Goods in the lower part of a glazed counter stand on this surface, and customers look down on it through glass. The load is 60 kg, spread. Along the rear edge it also helps to carry a track with about 6 kg of sliding doors.

The space is 2020 mm long between two end ledges and 501 mm from the front ledge to the back of a rebate in the rear board. That rebate gives an 8 mm wide shelf along the rear. Four bearers, 22 mm wide, run front to back at 325 and 975 mm either side of the middle. The front edge has no other support.

The top must finish level with the ledges. We will cut the shelf and the bearers to suit your thickness. The room is heated, at 35 to 65 % humidity. We build 30 counters a year.

A solid board half a metre wide would swell and shrink against the ledges, so this is plywood, sawn from stock sheet and painted black. All its edges are hidden by the neighbours.

It measures 2018.5 x 499.5 mm. That is 1.5 mm less than the space each way, enough to drop it in and for the little that plywood moves.

Thickness follows from the 650 mm between bearers. A load of 600 N, spread, puts about 193 N on one bay. At 12 mm, with E at 6000 MPa, the sag is 5 x 193 x 650³ / (384 x 6000 x 72,000) = 1.6 mm. That cannot be seen under goods, so there is no reason for a thicker sheet or a fifth bearer.

CAD program (OpenSCAD, mm):

```openscad
// Deck.

$fn = 96;

LENGTH = 2250;
DEPTH = 630;
HD = DEPTH / 2;
PLY_PLAY = 1.5;
PLY = 12;  // thickness of the deck
BOARD = 22;
HOUSING = 8;  // width of the shelf in the rear board
POST_IN = 72;
POST_T = 43;
POST_BACK = POST_IN + POST_T;
LOWER_OPENING = LENGTH - 2 * POST_BACK;
DECK_SPAN = [POST_BACK - HD, HD - BOARD + HOUSING];
DECK_W = DECK_SPAN[1] - DECK_SPAN[0];
length = LOWER_OPENING - PLY_PLAY;
width = DECK_W - PLY_PLAY;
height = PLY;
inset = PLY_PLAY / 2;

translate([-length / 2, inset, 0])
    cube([length, width, height]);
```
